- Holds the door of a wall cabinet shut; turned a quarter turn by a key lock.
- Datum: the lock's axis, at the shoulder where the cam seats; x right, seen from the front.
- Drive: 7 mm square, 1.8 mm long, then an M4 screw with a 12 mm washer.
- Locked, the cam points right and bears on the rear face of the cabinet's flange. That face lies in the seat's plane, and the flange begins at x 17.7. The cabinet's side wall is at x 31.5.
- Unlocked, the cam points down and must clear the flange. It locks anticlockwise.
- Foam pads hold the door 2.4 mm too far forward until the cam draws it in.
- Load: 70 N on the flange, square to the cam.
- Dry rooms; 4,000 a year.

Two things decide this cam: 70 N of bending, and the 2.4 mm by which it must pull the door in.

It reaches 25 mm, which puts 7.3 mm behind the flange. With the load at the tip, the weakest section is beside the square hole, 12 mm wide. In 2 mm S235 it sees 70 × 21.4/8.0 = 187 MPa, against a yield of 235 MPa. The 2 mm also exceeds the square's 1.8 mm, so the screw clamps the cam and not the drive.

The edge that leads during locking has a wing, bent back by 20°. Its tip lies 3.0 mm behind the cam's face, so it passes behind the flange before the foam is squeezed. Unlocked, the wing ends 12.9 mm from the axis and clears the flange by 4.8 mm.

The blank is laser-cut, bent once and zinc plated. The hole is 7.3 mm square, for an easy fit.

The model, in CadQuery:

```python
"""Lock cam. Its bent wing rides in behind the flange and draws the door onto the buffers.

The origin is on the lock's axis, at the cam's rear face; +z points to the front, and the cam seats at z = CAM_T.
"""

import math

import cadquery as cq

CAM_T = 2
CAM_REACH = 25
CAM_HUB = 10
DRIVE = 7
DRIVE_PLAY = 0.3
WING_X, WING_Y, WING_L, WING_ANGLE = (13, CAM_REACH), 4, 8, 20  # lead-in; unlocked, it is 4.8 clear of the flange


def cam_arm():
    corner = 4
    return (
        cq.Workplane("XY")
        .moveTo(0, -CAM_HUB)
        .lineTo(CAM_REACH - corner, -CAM_HUB)
        .tangentArcPoint((corner, corner), relative=True)
        .lineTo(CAM_REACH, WING_Y)
        .lineTo(math.sqrt(CAM_HUB**2 - WING_Y**2), WING_Y)
        .threePointArc((-CAM_HUB, 0), (0, -CAM_HUB))
        .close()
        .moveTo(0, 0)
        .rect(DRIVE + DRIVE_PLAY, DRIVE + DRIVE_PLAY)
        .extrude(CAM_T)
    )


def bend_point(radius, angle, along=0):
    """(y, z) on the wing's bend, or that far along the tangent from it."""
    a = math.radians(angle)
    return (
        WING_Y + radius * math.sin(a) + along * math.cos(a),
        -CAM_T + radius * math.cos(a) - along * math.sin(a),
    )


wing = (
    cq.Workplane("YZ", origin=(WING_X[0], 0, 0))
    .moveTo(*bend_point(CAM_T, 0))
    .threePointArc(bend_point(CAM_T, WING_ANGLE / 2), bend_point(CAM_T, WING_ANGLE))
    .lineTo(*bend_point(CAM_T, WING_ANGLE, WING_L))
    .lineTo(*bend_point(2 * CAM_T, WING_ANGLE, WING_L))
    .lineTo(*bend_point(2 * CAM_T, WING_ANGLE))
    .threePointArc(bend_point(2 * CAM_T, WING_ANGLE / 2), bend_point(2 * CAM_T, 0))
    .close()
    .extrude(WING_X[1] - WING_X[0])
)

result = cam_arm().union(wing)
```
